Two of the four rotors of a 20.5 g toy quadcopter turn clockwise seen from above, and need 400,000 propellers a year. Measured from the motor's top face, the plain 0.8 mm steel shaft stands 4.4 mm out and a fixed cap round it reaches 1.4 mm up; there is room for a disc of 40 mm and a height of 9 mm. Each propeller lifts 5.1 g in hover and should reach 9.5 g at 43,500 rpm on 0.38 mN·m, must stand 50,000 rpm, and hits walls and floors often; the family pulls it off with a 0.5 mm fork slid over the cap, pushes a new one on by hand, and has to tell it from the anticlockwise kind.

One PA6 moulding makes hub and blades, tough enough to strike walls. The disc is 33 mm across.

The hub's bore is 2.3 mm deep and 0.86 mm wide, with three flats that leave 0.75 mm for the 0.8 mm shaft. Only the flats crush, so a hand can push it on. With the shaft at the bore's end, the hub stands 0.7 mm over the cap, for the fork.

The blade's angle falls from 27° near the hub to 14° at the tip, where it meets the air faster. Its chord peaks at 4.3 mm, where it is 0.6 mm thick, the thinnest main wall our moulders fill in nylon. Sections are sheared upright, so they draw from a two-part mould.

At 50,000 rpm a 0.028 g blade centred 8.7 mm out pulls with 6.7 N, or 6 MPa over its 1.1 mm² root.

A raised dot under each blade marks the hand. Lift is still to be measured.

CAD program (FreeCAD, mm):

```python
"""Propeller CW. z = 0 is the hub's underside, 2.1 mm over the motor's top face."""

import math
import FreeCAD as App
import Part
from FreeCAD import Vector

HAND_DOT_D, HAND_DOT_HEIGHT = 1, 0.2  # a dot under each clockwise blade
SHAFT_D = 0.8
HUB_D, HUB_HEIGHT = 2.9, 3.9
HUB_BORE, HUB_GRIP, BORE_DEPTH = 0.86, 0.05, 2.3  # three flats in the bore crush onto the motor's standard 0.8 shaft
BLADE_LEVEL, BLADE_CAMBER = 1.7, 0.05
BLADE = [(1, 1.6, 29, 0.9), (3, 2.5, 27, 0.72), (6, 3.7, 24, 0.62), (9.5, 4.3, 20, 0.6), (12.5, 3.9, 17, 0.6),
         (14.8, 2.8, 15, 0.56), (16, 1.7, 14, 0.45), (16.5, 0.7, 14, 0.3)]  # 0.6, a seventh of the chord, is the thinnest main wall that nylon fills; only the edges and the tip are thinner
TRAILING_EDGE = 0.25  # the least land that fills
AEROFOIL = [(0, 0), (0.03, 0.52), (0.12, 0.85), (0.3, 1), (0.55, 0.96), (0.8, 0.78)]  # share of the chord from the leading edge, share of the thickness


def even(rows, count, skip=0):
    """Rows at even steps from skip past the first, on curves that pass through the given ones and never overshoot them."""
    rates = [[(v - u) / (b[0] - a[0]) for u, v in zip(a, b)] for a, b in zip(rows, rows[1:])]
    slopes = [rates[0], *([2 * p * q / (p + q) if p * q > 0 else 0 for p, q in zip(a, b)] for a, b in zip(rates, rates[1:])), rates[-1]]
    out = []
    for i in range(count):
        s = rows[0][0] + skip + (rows[-1][0] - rows[0][0] - skip) * i / (count - 1)
        k = max(k for k in range(len(rates)) if rows[k][0] <= s + 1e-9)
        h = rows[k + 1][0] - rows[k][0]
        t = (s - rows[k][0]) / h
        out.append([(1 + 2 * t) * (1 - t) ** 2 * a + t * (1 - t) ** 2 * h * p + t * t * (3 - 2 * t) * b + t * t * (t - 1) * h * q
                    for a, b, p, q in zip(rows[k], rows[k + 1], slopes[k], slopes[k + 1])])
    return out


def camber_point(row, share, sense):
    """On a section's middle line, at this share of the chord from the leading edge, which is the high one."""
    radius, chord, angle, _ = row
    ahead = chord * (0.5 - share)
    return Vector(radius, sense * ahead * math.cos(math.radians(angle)), BLADE_LEVEL + ahead * math.sin(math.radians(angle)) + 4 * BLADE_CAMBER * chord * share * (1 - share))


def blade_section(row, sense):
    """A cambered aerofoil, round at the nose and tapering to the trailing edge; sheared to its pitch so that it draws from the mould."""
    stations = [*((share, part * row[3]) for share, part in AEROFOIL), (1, TRAILING_EDGE)]
    points = [camber_point(row, share, sense) + Vector(0, 0, side * thickness / 2) for side, run in ((-1, stations[:0:-1]), (1, stations)) for share, thickness in run]
    curve = Part.BSplineCurve()
    curve.interpolate(Points=points, Parameters=[float(i) for i in range(len(points))])
    return Part.Wire([curve.toShape(), Part.LineSegment(points[-1], points[0]).toShape()])


sense = -1

radius = HUB_D / 2
blade = Part.makeLoft([blade_section(row, sense) for row in even(BLADE, 32)], True, False, False, 8)

at, thickness = camber_point(BLADE[1], 0.4, sense), BLADE[1][3]
dot_radius, dot_height = (HAND_DOT_D + 0.5) / 2, thickness / 2 + HAND_DOT_HEIGHT
down = App.Rotation(Vector(1, 0, 0), sense * BLADE[1][2]).multVec(Vector(0, 0, -1))
dot = Part.makeCone(dot_radius, dot_radius - dot_height * math.tan(math.radians(35)), dot_height, at, down)
blade = blade.fuse(dot)

outline = [(0, HUB_HEIGHT), (0, 0.45), (HUB_BORE / 2 - 0.15, 0.45), (HUB_BORE / 2 + 0.15, 0), (radius - 0.03, 0), (radius, BLADE_LEVEL - 0.7), (radius, HUB_HEIGHT - radius)]
points = [Vector(0, y, z) for y, z in outline]
middle = Vector(0, radius * math.cos(math.radians(45)), HUB_HEIGHT - radius + radius * math.sin(math.radians(45)))
dome = Part.Arc(points[-1], middle, points[0]).toShape()
profile = Part.Face(Part.Wire(Part.makePolygon(points).Edges + [dome]))
hub = profile.revolve(Vector(0, 0, 0), Vector(0, 0, 1), 360)

corner = SHAFT_D - HUB_GRIP  # a triangle's corners lie twice as far out as its flats
corners = [Vector(corner * math.cos(math.radians(a)), corner * math.sin(math.radians(a)), 0) for a in (0, 120, 240)]
flats = Part.Face(Part.makePolygon(corners + corners[:1])).extrude(Vector(0, 0, BORE_DEPTH))
bore = Part.makeCylinder(HUB_BORE / 2, BORE_DEPTH).rotated(Vector(0, 0, 0), Vector(0, 0, 1), 180).common(flats)

other_blade = blade.rotated(Vector(0, 0, 0), Vector(0, 0, 1), 180)
result = hub.multiFuse([blade, other_blade]).cut(bore).removeSplitter()
Part.show(result)
```
